- Snap element of a rotary switch: the hand's work loads two sprung followers, which then throw it ahead of the hand. 20,000 a year, greased.
- Angles are anticlockwise from three o'clock, seen from the front, at off. Heights are from the rotor's front face.
- Followers: two 3.5 mm radius noses at 0° and 180°, centres at 17 mm radius at rest, 6.5 mm of travel. Two springs behind each rise from 52 to 108 N apiece.
- Driver: 15 mm hub; two arms 6 mm wide, to 15 mm radius, at 153° and 333°, height 9.3 to 12.8 mm. They turn 34° clockwise before they drive.
- Rotor: two slots, 5.25 mm wide on 11.2 mm radius, 4 mm deep, centres from 124.6° to 159.4° and opposite. It follows after 36°.
- Return spring: 19.3 mm coils round the hub, with a 10 mm straight tail to be held here.
- Handle: 90° between stops, and must be kept pressed against the one at on; 15 Nm if a contact is welded.
- Room: 41 mm diameter, 12.8 mm high.

Two sprung noses ride over arched lobes that rise from about 13.4 mm radius in the valleys to 19.9 mm at the crests. The springs store 4 x 80 N x 6.4 mm = 2 J, and return it over 46° as about 2.5 Nm on average, before friction.

- **Lobes.** The two working lobes span 92° each. The valley for on therefore lies 2° past the 90° stop, and the followers keep the handle pressed against it.
- **Notches.** The driver's arms have 34° of free movement in the idle lobes. Without it the star could not outrun a slow hand.
- **Dogs.** Two 5 mm dogs on the back drive the rotor. At 15 Nm each takes 15 / (2 x 0.0112) = 670 N, or about 110 MPa in bending at a solid root. Both side pockets start 6.5 mm from the horizontal centre line, clear of the dogs. Only the recess then reaches over them, which leaves wall over three quarters of each root and about 125 MPa, to be tested. With pockets from 3.5 mm, about 60% of each root would lie under recess and pocket, on a web of 1.6 mm. Left to the web, the 670 N x 1.95 mm = 1,300 Nmm would give 6 x 1,300 / (2 x 5 x 1.6²) = 300 MPa, more than PA6-GF30 bears.
- **Recess.** A 20.4 mm recess houses the spring, and a side pocket holds its tail.

PA6-GF30 is moulded, since lobes, notches and recess all open along one pull. The working lobes are cored to avoid thick sections.

The part in build123d (millimetres):

```python
"""Star wheel. Four arched lobes, greased; the valley for on lies beyond the stop, so the handle is pressed against it.

z = 0 is the star's back, 0.1 in front of the rotor's front face.
"""

from build123d import *

DRAFT = 0.6
ROTOR_PLATE = 4
RUN_AHEAD = 34
CREST = 46
STAR_IN, STAR_MID, STAR_OUT, STAR_R, STAR_H, STAR_WEB, STAR_RECESS = 12.5, 17, 20, 3.2, 12.5, 1.6, 10.2
DOG_D, DOG_R, DOG_AT = 5, 11.2, 160
JOURNAL_D = 15
ARM_W = 6
ARM_R = 15
ARM_T = 3.5
ARM_AT = 153
TWIST_WIRE = 1.5
TWIST_R = 8.9
TWIST_TAIL = 10
CUT = Mode.SUBTRACT


def level(z):
    return Plane.XY.offset(z)


def pad(amount, both=False):
    """Extrudes the last sketch with draft."""
    return extrude(amount=amount, both=both, taper=DRAFT)


def pocket(amount):
    """Cuts with the last sketch; the pocket narrows toward its floor."""
    return extrude(amount=amount, taper=DRAFT, mode=CUT)


def span(x0, x1, y0, y1, radius=0, mode=Mode.ADD):
    """A rectangle between its edges."""
    with Locations(((x0 + x1) / 2, (y0 + y1) / 2)):
        if radius:
            RectangleRounded(x1 - x0, y1 - y0, radius, mode=mode)
        else:
            Rectangle(x1 - x0, y1 - y0, mode=mode)


def opposed(*xs):
    """Places along x, and the same after a half turn about the shaft."""
    return Locations(*[Rot(0, 0, turn) * Pos(x, 0) for turn in (0, 180) for x in xs or (0,)])


def arms(turn=0, reach=ARM_R):
    Rectangle(2 * reach, ARM_W, rotation=ARM_AT - turn)


lobes = ((0, 2 * CREST), (2 * CREST, 180 - 2 * CREST))
corners = [(radius, start + k * arc / 4) for start, arc in lobes for k, radius in enumerate((STAR_IN, STAR_MID, STAR_OUT, STAR_MID))]
points = [Vector(radius, 0).rotate(Axis.Z, turn + angle) for turn in (0, 180, 360) for radius, angle in corners]
with BuildPart() as star:
    with BuildSketch() as outline:
        with BuildLine():
            for k in range(0, 16, 2):
                ThreePointArc(*points[k:k + 3])
        make_face()
        fillet(outline.vertices(), STAR_R)
        Circle(JOURNAL_D / 2 + 0.15, mode=CUT)
    pad(STAR_H)
    # Room for the handle spring and its tail; the working lobes are cored
    with BuildSketch(level(STAR_H)):
        Circle(STAR_RECESS)
        with PolarLocations(STAR_RECESS + 4, 2, CREST):
            SlotOverall(8, 3.6, 90)
    pocket(STAR_WEB - STAR_H)
    # The tail's pockets stay clear of the dogs, whose roots need the wall in front of them
    with BuildSketch(level(STAR_WEB)):
        with opposed():
            span(-TWIST_TAIL - 2, -1, 6.5, TWIST_R + TWIST_WIRE / 2, 1)
    extrude(amount=STAR_H, taper=-DRAFT, mode=CUT)
    # Notches in which the driver's arms have their lost motion
    for k in range(4):
        with BuildSketch(level(STAR_H - ARM_T)):
            arms(RUN_AHEAD * k / 3, STAR_OUT + 1)
        extrude(amount=ARM_T, taper=-DRAFT, mode=CUT)
    with BuildSketch():
        with PolarLocations(DOG_R, 2, DOG_AT):
            Circle(DOG_D / 2)
    pad(0.2 - ROTOR_PLATE)

result = star.part
```
